The yoke closes the iron circuit of a contactor's DC magnet, from the foot of the core to the hinged armature. Measure from the core's axis and from the face on which the core stands.

The core is 35 mm across and held from below by an M10 bolt. Its coil is 63 mm across at the ends and 67 at the middle. The pole face is 113 mm up. The closed armature lies flat, 0.5 mm above the pole, and must never land on the yoke.

A steel angle, 60 x 6 mm, carries the magnet. It lies under the yoke's foot and against its back, 53 mm behind the axis, up to 53 mm high, and shares the flux. It takes two M8 bolts, 28 mm up and 16 each side. A stop bracket takes two more on the same back face, 95 mm up.

The coil is weak when hot, so the iron must not saturate early. Volume is 2,000 a year.

An L of 70 x 8 mm S235 carries the flux under the coil and up behind it. It is laser-cut, bent and tapped, and only then annealed, since bending and cutting spoil the iron's magnetic softness.

Alone it has 560 mm² against the core's 962. In the foot and lower leg the angle adds 360 mm², which makes 920, holes apart. A single 14 mm plate would match that, but needs about (14 / 8)² = 3 times the bending force in the same die.

The leg's inner face is 45 mm from the axis, 11.5 mm clear of the coil, so air can pass. The inside bend radius is 10 mm. It leaves the foot flat to 35 mm behind the axis, beyond the coil's 31.5. In front the foot runs to 32 mm and supports the whole coil end.

The leg stops at 112.7 mm, 0.3 below the pole face, so the armature lands on the pole. The bolts screw straight into the 8 mm leg, so no nuts are needed beside the coil.

CAD program (build123d, mm):

```python
"""Yoke. x and y run from the core's axis, y toward the back; z = 0 lies 58 mm above the face on which the core stands."""

from math import copysign, radians, sin, tan
from build123d import *

CLEAR = {3: 3.4, 4: 4.5, 5: 5.5, 6: 6.6, 8: 9, 10: 11}  # clearance holes
BAR_L = 380
YOKE_W, YOKE_T, YOKE_R, YOKE_TOE, YOKE_FACE = 70, 8, 10, -32, 45
FOOT_Z, CORE_L = -58, 108
DISC_T = 5
POLE_Z = FOOT_Z + CORE_L + DISC_T
YOKE_TOP = POLE_Z - 0.3
YOKE_BOLTS, STOP_BOLT_Z, ANGLE_BOLT_Z = (-16, 16), 37, -30
YOKE_TAPS = [(x, z) for z in (STOP_BOLT_Z, ANGLE_BOLT_Z) for x in YOKE_BOLTS]
ALONG_Y = Plane.XZ  # sketches in x and z; offsets run toward -y
HANGING = (Align.CENTER, Align.CENTER, Align.MAX)


def outline(corners):
    """A face from its corners (a, b) or (a, b, radius)."""
    points, arcs, edges = [Vector(*c[:2]) for c in corners], [], []
    for corner, before, p, after in zip(corners, points[-1:] + points, points, points[1:] + points):
        back, on, r = (before - p).normalized(), (after - p).normalized(), sum(corner[2:])
        half = radians(back.get_angle(on)) / 2
        arcs.append((p + back * (r / tan(half)), p + (back + on).normalized() * (r / sin(half) - r), p + on * (r / tan(half))))
    for (_, _, last), (start, middle, end) in zip(arcs[-1:] + arcs, arcs):
        if (start - last).length > 1e-6:
            edges.append(Edge.make_line(last, start))
        if (end - start).length > 1e-6:
            edges.append(Edge.make_three_point_arc(start, middle, end))
    face = Face(Wire(edges))
    return face if face.normal_at().Z > 0 else -face


def band(path, thickness):
    """The section of a bent strip, from the corners and radii of its centre line."""
    points = [Vector(*c[:2]) for c in path]
    ways = [(b - a).normalized() for a, b in zip(points, points[1:])]
    sides = {1: [], -1: []}
    for corner, p, a, b in zip(path, points, ways[:1] + ways, ways + ways[-1:]):
        for side, row in sides.items():
            q = p + Vector(-(a + b).Y, (a + b).X) * (side * thickness / 2 / (1 + a.dot(b)))
            row.append((q.X, q.Y, *(r - side * copysign(thickness / 2, a.cross(b).Z) for r in corner[2:])))
    return outline(sides[1] + sides[-1][::-1])


def about(middle, width):
    return middle - width / 2, middle + width / 2


def prism(face, plane, start, end, taper=0, mode=Mode.ADD):
    """Extrudes a face between two offsets of a plane; a taper narrows it toward the end."""
    face = plane.offset(start) * face
    extrude(face if end > start else -face, abs(end - start), taper=taper, mode=mode)


def holes(plane, spots, diameter, depth=None):
    """Holes square to a plane: through all, or blind."""
    with Locations(*[plane.location * Pos(*spot) for spot in spots]):
        Cylinder(diameter / 2, depth or 2 * BAR_L, align=HANGING if depth else Align.CENTER, mode=Mode.SUBTRACT)


foot, back = FOOT_Z - YOKE_T / 2, YOKE_FACE + YOKE_T / 2
with BuildPart() as yoke:
    prism(band([(YOKE_TOE, foot), (back, foot, YOKE_R + YOKE_T / 2), (back, YOKE_TOP)], YOKE_T), Plane.YZ, *about(0, YOKE_W))
    fillet(yoke.edges().filter_by(Axis.Z).group_by(Axis.Y)[0], 2)
    holes(Plane.XY, [(0, 0)], CLEAR[10])
    holes(ALONG_Y, YOKE_TAPS, 8)

result = yoke.part
```
